The two thin fuselage shells of our drone meet edge to edge, with nothing to hold them in line. I need the piece that joins them from inside on the right-hand side, from x = 300 to x = 600 mm, where other joining pieces take over. x runs forward from the tail tip.

The shells are 1.1 mm thick and meet in a sharp edge 42 mm out from the middle. Inside, they form an angle of about 127 degrees. The edge runs level at z = 0 to x = 450, then climbs through 4.5 at x = 510 and 14 at x = 540 to 34 at x = 600. Plywood frames, 3 mm thick with rear faces at x = 366 and 446, can be notched for the piece up to 5 mm above and below the edge. It must locate the upper shell as that is lowered on. Annual need: 150.

A flat strip cannot do this: the joint is an angle of 127 degrees, and it climbs 34 mm along a curve. I sinter the strip in PA12, which gives that shape directly and needs no tool for 150 pieces.

It is a shallow V about 1.1 mm thick that follows both inner faces, with 0.18 mm left for glue. It laps each shell by 4 mm of height, inside the 5 mm that the frames allow. Along the slope that is nearly 5 mm on the upper shell, so nearly 1,500 mm² of bond over the length. The upper face also guides the upper shell outward, to the right, as it comes down, and together with the left-hand strip's it centres that shell. The strip is drawn 0.1 mm shorter than its 300 mm of room, but that alone does not keep it from pushing its neighbours apart: sintering holds such a length only to about 0.3%, or 0.9 mm, so a strip can come out 0.8 mm too long for the room. Each one is therefore tried in place dry, and an end is filed back until it lies free.

The model, in build123d:

```python
"""Right seam strip."""

from functools import cache
from build123d import *

UPPER, WHOLE, LOWER = 1, 0, -1
BODY = (42, 0, 29.5, 17.5, 25, 19.5, 26.5, -35)
AFT_ROWS = [(0, 4, 3.5, 3, 5.5, 2.5, 6, 7, -1), (92, *BODY), (420, *BODY)]
FORE_ROWS = [
    (420, *BODY),
    (450, *BODY),
    (480, 42, 0.5, 29.5, 18.5, 25, 20.5, 28, -33.5),
    (510, 42, 4.5, 29.5, 23, 25, 25.5, 34, -28),
    (540, 42, 14, 29.5, 32, 25, 34.5, 43.5, -19),
    (570, 42, 25, 29.5, 42, 25, 44.5, 53.5, -9.5),
    (600, 42, 34, 30, 51.5, 25.5, 54, 63.5, -1.5),
    (630, 42, 39.5, 31, 59.5, 26.5, 62, 72.5, 2.5),
    (660, 42, 43.5, 32, 65.5, 27.5, 68, 79.5, 3.5),
    (690, 42, 45.5, 33, 68.5, 28, 71.5, 84.5, 2.5),
    (720, 42, 44.5, 33.5, 68.5, 28.5, 71.5, 86.5, 1),
    (750, 40.5, 41, 33.5, 64.5, 27.5, 68.5, 85, 0),
    (780, 37, 37.5, 31.5, 58.5, 25, 63, 79.5, 0),
    (810, 31, 34, 26.5, 52, 20.5, 56.5, 71, 2),
    (840, 23, 31, 19.5, 44.5, 15, 48, 59.5, 5.5),
    (870, 13, 28, 11, 36, 8, 37.5, 44.5, 12.5),
    (895, 3.5, 25, 3, 27, 2, 27.5, 29, 21.5),
]
BELLY = ((0.82, 0.7), (0.75, 1.25))  # control points of the belly, as parts of its half width and depth
CROWN = 0.6  # the same for the crown
SKIN = 1.1
GLUE_LINE = 0.18
BOND = SKIN + GLUE_LINE  # depth under the outer face of all that is bonded to the skin
LINER = 2.4  # depth of the back of the seam strips
SEAM_LAP = 4  # a seam strip laps each shell so far
SEAM_JOINTS = (14, 300, 600, 881)  # ends of the seam strips
SEAM_TIPS = (22, 872)  # they are solid beyond these
TAB_PLAY = 0.1
FAR = 200  # more than the fuselage's width and height


def hull_outline(row, depth=0, half=WHOLE, lip=0):
    """The fuselage's section at that depth under the outer face. A half ends at the side edge, or lip beyond it."""
    _, w, z, shoulder_w, shoulder_z, foot_w, foot_z, top, keel = row
    across, up = 1 - 1.15 * depth / w, 1 - depth / (top - z)
    w, down = w * across, z - keel - depth
    shoulder, foot = (shoulder_w * across, z + (shoulder_z - z) * up), (foot_w * across, z + (foot_z - z) * up)
    crown = (foot[0] * CROWN, foot[1] + (top - depth - foot[1]) * 4 / 3)
    belly = [(w, z), *((w * a, z - down * b) for a, b in BELLY)]
    flip = lambda points: [(-y, h) for y, h in reversed(points)]
    with BuildSketch() as sketch:
        with BuildLine():
            if half != LOWER:
                Polyline((w, z), shoulder, foot)
                Bezier(foot, crown, *flip([foot, crown]))
                Polyline(*flip([(w, z), shoulder, foot]))
            if half != UPPER:
                Bezier(*belly, *flip(belly))
            if half != WHOLE:
                rim = [(w, z), (w + lip / 5, z - half * lip)] if lip else [(w, z)]
                Polyline(*rim, *flip(rim))
        make_face()
    return sketch.sketch


@cache
def hull(depth=0, half=WHOLE, lip=0):
    """All that lies deeper than depth in the fuselage."""
    sections = lambda rows: [Plane.YZ.offset(row[0]) * hull_outline(row, depth, half, lip) for row in rows]
    with BuildPart() as body:
        loft(sections(FORE_ROWS))
        loft(sections(AFT_ROWS), ruled=True)
    return body.part


def seam_strip(start, end):
    """The lap that joins the two shells behind the side edge, on both sides."""
    aft, fore = [(row[0], row[2]) for row in AFT_ROWS], [(row[0], row[2]) for row in FORE_ROWS]
    with BuildPart() as room:
        with Locations((sum(SEAM_TIPS) / 2, 0, 0)):
            Box(SEAM_TIPS[1] - SEAM_TIPS[0], FAR, FAR)
        add(hull(LINER), mode=Mode.INTERSECT)
    with BuildPart() as strip:
        with BuildSketch(Plane.XZ):
            with BuildLine():
                for lap in (SEAM_LAP, -SEAM_LAP):
                    Polyline(*[(x, z + lap) for x, z in aft])
                    Spline(*[(x, z + lap) for x, z in fore])
                for x, z in (aft[0], fore[-1]):
                    Line((x, z - SEAM_LAP), (x, z + SEAM_LAP))
            make_face()
            with Locations(((start + end) / 2, 0)):
                Rectangle(end - start - TAB_PLAY, FAR, mode=Mode.INTERSECT)
        extrude(amount=FAR, both=True)
        add(hull(BOND), mode=Mode.INTERSECT)
        add(room.part, mode=Mode.SUBTRACT)
    return strip.part


@cache
def make_left_seam_strip():
    with BuildPart() as strip:
        add(seam_strip(*SEAM_JOINTS[1:3]).solids().sort_by(Axis.Y)[-1])
    return strip.part


left = make_left_seam_strip()

with BuildPart() as right:
    add(left)
    mirror(about=Plane.XZ, mode=Mode.REPLACE)

result = right.part
```
